A tabletop easel stands on two front legs that form an A, with a third leg clamped between their tops. I need the front leg: one piece for both sides, 40,000 a year.

Datum is the centre of the level M4 pivot screw, on the easel's centreline; all sizes are in the plane of the A.
- Third leg: flat, upright sides 7.25 mm either side of the datum. It swings fore and aft and must be gripped face to face.
- Splay: 17 degrees from upright.
- Ledge: lies across the front. Its 2.5 x 25 mm screws come from behind, 180 mm below the datum and 64.2 mm out, and need at least 10 mm of grip in the ledge.
- Table: 238 mm below the datum.

The pivot screw squeezes the legs with up to 350 N. The ledge puts about 6 N on one leg at worst. Use is indoors. The woodworking shop's saws reach 60 degrees off square.

Gripping an upright face with a leg splayed 17 degrees calls for a bevel at 17 degrees to the leg's length. That is 73 degrees off square, beyond the saw, so it is routed.

The leg is a 260 mm length of beech moulding. Its 14.5 mm depth leaves 10.5 mm of the 25 mm screw for the ledge. Its 13 mm thickness allows a bevel 29 mm long that still ends in a 4.5 mm tip, not a feather edge. The tip's inner edge is rounded to 1 mm.

The pivot hole is 4.5 mm, to clear M4. It is drilled square to the bevel, so it lies level in the standing leg. At 13 mm down the bevel, it has about 10 mm of wood between it and the tip, against splitting.

The ledge screw passes through a plain 2.8 mm hole, 58.8 mm above the foot. With no countersink on either side, the leg can be turned round to serve left or right. The foot is cut square.

The model, in CadQuery:

```python
"""Front leg, drawn upright, not splayed, with the origin at the middle of its foot.

The brief's datum lies on the axis of the pivot hole, 7.25 mm out from the bevel.
"""

from math import cos, radians, sin
import cadquery as cq

WIDE = 14.5  # between the two plain sides
THICK = 13  # from the coved face to the chamfered one
COVE_R, COVE_DEEP = 5, 2  # faces forward on the rear leg; inward on the front legs
GROOVE_R, GROOVE_DEEP = 2.5, 1  # narrow groove between the chamfers
CHAMFER = 2.5
EASE = 0.8  # radius of the eased edges
FRONT_LONG = 260
SPLAY = 17
TIP, TIP_R = 4.5, 1  # what the bevel leaves of the thickness, and the round on its edge
PIVOT_DROP = 13  # down the bevel from the tip
PIVOT_HOLE = 4.5  # M4 clearance, ISO 273
LEDGE_DROP = 180  # from the pivot to its middle
CLEAR_HOLE = 2.8  # plain through hole, so that one leg serves left and right
SIN = sin(radians(SPLAY))
COS = cos(radians(SPLAY))
PIVOT = cq.Vector(THICK / 2 - TIP - PIVOT_DROP * SIN, 0, FRONT_LONG - PIVOT_DROP * COS)
BEVEL = cq.Plane(origin=PIVOT, xDir=(SIN, 0, COS), normal=(-COS, 0, SIN))
FIXING_HIGH = PIVOT.z - (LEDGE_DROP - PIVOT.x * SIN) / COS


def moulding(long):
    """The moulding: the cove faces -x, the chamfers and the narrow groove +x."""
    cove = (
        cq.Workplane("XY")
        .moveTo(COVE_DEEP - COVE_R - THICK / 2, 0)
        .circle(COVE_R)
        .extrude(long)
    )
    groove = (
        cq.Workplane("XY")
        .moveTo(THICK / 2 + GROOVE_R - GROOVE_DEEP, 0)
        .circle(GROOVE_R)
        .extrude(long)
    )
    return (
        cq.Workplane("XY")
        .rect(THICK, WIDE)
        .extrude(long)
        .faces(">X")
        .edges("|Z")
        .chamfer(CHAMFER)
        .cut(cove)
        .faces("<X")
        .edges("|Z")
        .fillet(EASE)
        .cut(groove)
    )


bevel_waste = cq.Workplane(BEVEL).rect(4 * THICK, 2 * WIDE).extrude(THICK)
pivot_hole = cq.Workplane(BEVEL).circle(PIVOT_HOLE / 2).extrude(2 * THICK, both=True)
fixing_hole = (
    cq.Workplane("XZ", origin=(0, 0, FIXING_HIGH))
    .circle(CLEAR_HOLE / 2)
    .extrude(WIDE, both=True)
)

leg = (
    moulding(FRONT_LONG)
    .cut(bevel_waste)
    .faces(">Z")
    .edges("<X")
    .fillet(TIP_R)
    .cut(pivot_hole)
    .cut(fixing_hole)
)

result = leg
```
